Four of these carry the bottle rings and canopy of a round robot bar and stiffen its counter, 200 a year, and a guest may lean on one with 300 N at 1.5 m. By radius from the bar's centre and height above the floor, each meets a drum at 640 mm radius, a counter from 1,032 to 1,050 mm high whose 18.4 mm slot runs from 698 mm to its rim at 1,020 mm, two rings 18 mm thick with undersides at 1,690 and 1,796 mm and a rim of 540 mm radius, and a canopy at 2,146 mm with 36.4 mm slots at 559 and 895 mm. The robot's shaker, lowered from the bottles, sweeps out to 667 mm radius; the bar must come apart again and is painted, and stop buttons at 850 mm and, on two of the four, safety scanners at 300 mm need a post to hang on below the counter.

A post that ended at the counter would put 300 N × 0.45 m = 135 N m into one small joint. So the upright is one piece from floor to canopy, routed from 18 mm plywood. It slides into the counter's slot from the rim, and two cross screws through it clamp it between cleats underneath. If its two bars above the counter, 58 and 60 mm wide, share the moment, they see 135,000 / (118 × 18² / 6) = 21 MPa.

The inner leg stands at 698 mm radius, 31 mm clear of the shaker, and an arch carries the load inward to the rings. Notches 18.4 mm high hold the rings, and dry tenons enter the canopy.

Inside corners that take a square edge are relieved for the cutter's 4.5 mm radius. At 2,164 × 530 mm, two fit side by side on a 2,500 × 1,250 mm sheet.

CAD program (build123d, mm):

```python
"""Upright."""

import math
from functools import cache
from build123d import *

def polar(r, angle):
    return r * math.cos(math.radians(angle)), r * math.sin(math.radians(angle))


def bolt_circle(d, count, start=0):
    return [polar(d / 2, start + 360 * k / count) for k in range(count)]


CLEAR = {2.5: 2.9, 3: 3.4, 4: 4.5, 5: 5.5, 6: 6.6, 8: 9, 10: 12, 12: 14}  # clearance holes
PLY = 18
ROUTER_R = 4.5
TENON = 36
GLUE = 0.4
COUNTER_TOP, COUNTER_R = 1050, 1020
CANOPY_AT = 2146
CANOPY_SCREW_R = (640, 815)
POST, LEG, INNER_POST, RAIL_TIP = (866, 924), (698, 758), (530, 588), 490  # radii of an upright's bars
RUNG, RAILS, TOP_RAIL, ARCH_CENTRE = (1339, 1386), ((1675, 1722), (1781, 1829)), 2095, (352, 1355)
RING_R, RING_AT = (472, 540), (1690, 1796)
RING_SCREW_R = (RAIL_TIP + RING_R[1]) / 2
RING_SCREW_SEAT = RAILS[1][1]
CLEAT = 36
CROSS_SCREWS = (735, 900)
CROSS_SCREW = (5, 80)
DRUM_R = 640
FRAME_RAILS = (80, 985)
DRUM_SCREWS = (120, 520, 920)
PILOT = 2.8
PILOT_DEPTH = 28
BUTTON_HEIGHT = 850
SCANNER_HEIGHT = 300
ANGLE_T = 3
ANGLE_SCREWS, ANGLE_FACE = [(-28, -20), (0, -50), (28, -20)], POST[1] + 2 * ANGLE_T
POST_TIES, RAIL_TIE = [(POST[0] + 12, z) for z in (680, 420, 160)], (800, FRAME_RAILS[0] - 12)  # holes for cable ties
ALONG_X = Plane.YZ  # points are (y, z)
ALONG_Y = Plane((0, 0, 0), x_dir=(0, 0, 1), z_dir=(0, 1, 0))  # points are (z, x)
ALONG_Z = Plane.XY
FLIP = Rot(180, 0, 0)
CUT = Mode.SUBTRACT


def rod(plane, d, start, end, points=((0, 0),), mode=Mode.ADD):
    """Round bosses along the plane's normal."""
    with Locations(*[plane.location * Pos(u, v, (start + end) / 2) for u, v in points]):
        Cylinder(d / 2, abs(end - start), mode=mode)


def bore(plane, d, mouth, floor, points=((0, 0),), lead=0):
    """Holes along the plane's normal, with a lead-in chamfer at the mouth."""
    rod(plane, d, mouth, floor, points, CUT)
    if lead:
        with Locations(*[plane.location * Pos(u, v, mouth) * (FLIP if floor < mouth else Pos()) for u, v in points]):
            Cone(d / 2 + lead, d / 2 - lead, 2 * lead, align=(Align.CENTER, Align.CENTER, Align.MIN), mode=CUT)


def outline(points):
    """A closed outline through (u, v) or (u, v, corner radius)."""
    with BuildSketch() as sketch:
        with BuildLine():
            Polyline(*[p[:2] for p in points], close=True)
        make_face()
        for u, v, radius in (p for p in points if len(p) == 3):
            fillet(sketch.vertices().sort_by_distance((u, v, 0))[0], radius)
    return sketch.sketch


def rounded_box(u, v, radius):
    return outline([(u[0], v[0], radius), (u[1], v[0], radius), (u[1], v[1], radius), (u[0], v[1], radius)])


def relieved(points, mode=CUT):
    """Dog bones: (u, v) of an inside corner and the way out of it; the router leaves room for a square edge"""
    reach = ROUTER_R / math.sqrt(2) - 0.1
    with Locations(*[(u + i * reach, v + j * reach) for u, v, i, j in points]):
        Circle(ROUTER_R, mode=mode)


def bar(u, v, mode=Mode.ADD):
    with Locations((sum(u) / 2, sum(v) / 2)):
        Rectangle(abs(u[1] - u[0]), abs(v[1] - v[0]), mode=mode)


def tenon(at, shoulder, way):
    bar((at - TENON / 2, at + TENON / 2), (shoulder, shoulder + way * PLY))
    relieved([(at + side * TENON / 2, shoulder, side, way) for side in (-1, 1)])


def round_inside_corners(sketch, radius):
    face = sketch.face()
    inside = [v for v in face.vertices() if sum(face.is_inside((v.X + u, v.Y + w, 0)) for u, w in bolt_circle(2, 12, 7)) > 7]
    fillet(inside, radius)


@cache
def make_upright():
    """One piece from the floor to the canopy, which fills its slot in the counter. Drawn in the flat: x is the radius from the bar's centre, y the height above the floor."""
    under = COUNTER_TOP - PLY
    with BuildPart() as upright:
        with BuildSketch() as frame:
            with Locations(ARCH_CENTRE):
                Circle(LEG[1] - ARCH_CENTRE[0])
                Circle(LEG[0] - ARCH_CENTRE[0], mode=CUT)
            bar((RAIL_TIP, POST[0]), (ARCH_CENTRE[1], RAILS[0][1]), Mode.INTERSECT)
            bar(LEG, (COUNTER_TOP, ARCH_CENTRE[1]))
            bar(POST, (COUNTER_TOP, CANOPY_AT))
            bar((LEG[0], COUNTER_R), (under, COUNTER_TOP))
            bar(INNER_POST, (RAILS[0][0], CANOPY_AT))
            bar((sum(LEG) / 2, POST[0]), RUNG)
            bar((INNER_POST[0], POST[0]), (TOP_RAIL, CANOPY_AT))
            for rail in RAILS:
                bar((RAIL_TIP, POST[0]), rail)
            round_inside_corners(frame, 6)
            for z in RING_AT:
                bar((RAIL_TIP, RING_R[1]), (z, z + PLY + GLUE), CUT)
                relieved([(RING_R[1], z, -1, 1), (RING_R[1], z + PLY + GLUE, -1, -1)])
            for span in (INNER_POST, POST):
                tenon(sum(span) / 2, CANOPY_AT, 1)
            add(outline([(DRUM_R, 0), (POST[1], 0), (POST[1], FRAME_RAILS[1], 6), (COUNTER_R, under), (DRUM_R, under)]))
            add(rounded_box((LEG[1], POST[0]), FRAME_RAILS, 6), mode=CUT)
            relieved([(LEG[0], under, -1, 1)])
        extrude(amount=PLY)
        bore(ALONG_Z, CLEAR[CROSS_SCREW[0]], 0, PLY, [(r, under - CLEAT / 2) for r in CROSS_SCREWS] + POST_TIES + [RAIL_TIE])
        bore(ALONG_Z, PILOT, 0, PLY, [(ANGLE_FACE + back, z + up) for z in (BUTTON_HEIGHT, SCANNER_HEIGHT) for up, back in ANGLE_SCREWS])
        bore(ALONG_X, PILOT, DRUM_R, DRUM_R + PILOT_DEPTH, [(z, PLY / 2) for z in DRUM_SCREWS])
        bore(ALONG_Y, PILOT, CANOPY_AT, CANOPY_AT - PILOT_DEPTH, [(PLY / 2, r) for r in CANOPY_SCREW_R])
        bore(ALONG_Y, PILOT, RING_SCREW_SEAT, RING_SCREW_SEAT - 2 * PLY, [(PLY / 2, RING_SCREW_R)])
        bore(ALONG_Y, CLEAR[4], RING_SCREW_SEAT, RING_SCREW_SEAT - PLY, [(PLY / 2, RING_SCREW_R)], lead=1.75)
    return upright.part


result = make_upright()
```
